On top of a racing quadcopter's body, a 190 g battery pack 35 mm wide is strapped down with two 16 mm straps; this part carries the pack and anchors the straps. It spans two side plates, each 2 mm thick, held 29 mm apart by spacers. Measured from the craft's centre toward the tail, each side plate has slots of 25.1 x 2.1 mm centred at -16 and 20 mm. A foam pad of 63 x 28 mm, centred at 4.5 mm, goes on top, and an aerial holder begins at 38.4 mm, or at 37.5 mm at the deck's level when folded fully forward. Full thrust presses the pack down with 14 N; 2,000 a year, with no screws of its own if possible.

The slots set the sheet at 2 mm, and carbon/epoxy laminate, 3K twill with its fibres along and across the deck, routed flat is stiff enough over a 29 mm span. The deck is 68.5 mm long, which supports the whole pad and stops 1.4 mm short of the aerial holder, and 0.5 mm short when that is folded fully forward.

It needs no screws. The width over its shoulders is 29.08 mm, 0.08 more than the spacers, so tightening the side plates pinches it.

Four ears, 25 mm long, pass through the slots and stand 5.2 mm outside. Each has a strap slot of 17 x 2.5 mm that begins at the side plate's outer face, so the strap runs straight up beside the body to the pack, with 2.7 mm of laminate outside it. 

Relief circles of 0.8 mm radius at the ears' roots let the shoulders seat flat. A 0.3 mm chamfer round the top edge leads the ears into slots with only 0.1 mm of play.

The model, in build123d:

```python
"""Deck."""

from build123d import *

MEDIUM = 2
TAB_LEAD_IN = 0.3
TAB_RELIEF_R = 0.8
BAY = 29  # gap between the side plates
PINCH = 0.08
CROSS_W = BAY + PINCH
DECK_X0, DECK_X1 = -31.5, 37
EARS_X, EAR_L, EAR_Y, EAR_R = (-16, 20), 25, 21.7, 3.5
STRAP_L, STRAP_W = 17, 2.5


def top_rim(plate):
    """The edges round a plate's upper face."""
    return plate.faces().sort_by(Axis.Z)[-1].outer_wire().edges()


with BuildPart() as deck:
    with BuildSketch():
        with Locations(((DECK_X0 + DECK_X1) / 2, 0)):
            RectangleRounded(DECK_X1 - DECK_X0, CROSS_W, 1)
        with Locations(*[(x, 0) for x in EARS_X]):
            RectangleRounded(EAR_L, 2 * EAR_Y, EAR_R)
            with GridLocations(EAR_L + 2 * TAB_RELIEF_R, CROSS_W, 2, 2):
                Circle(TAB_RELIEF_R, mode=Mode.SUBTRACT)
            with GridLocations(0, BAY + 2 * MEDIUM + STRAP_W, 1, 2):
                SlotOverall(STRAP_L, STRAP_W, mode=Mode.SUBTRACT)
    extrude(amount=MEDIUM)
    chamfer(top_rim(deck), TAB_LEAD_IN)

result = deck.part
```
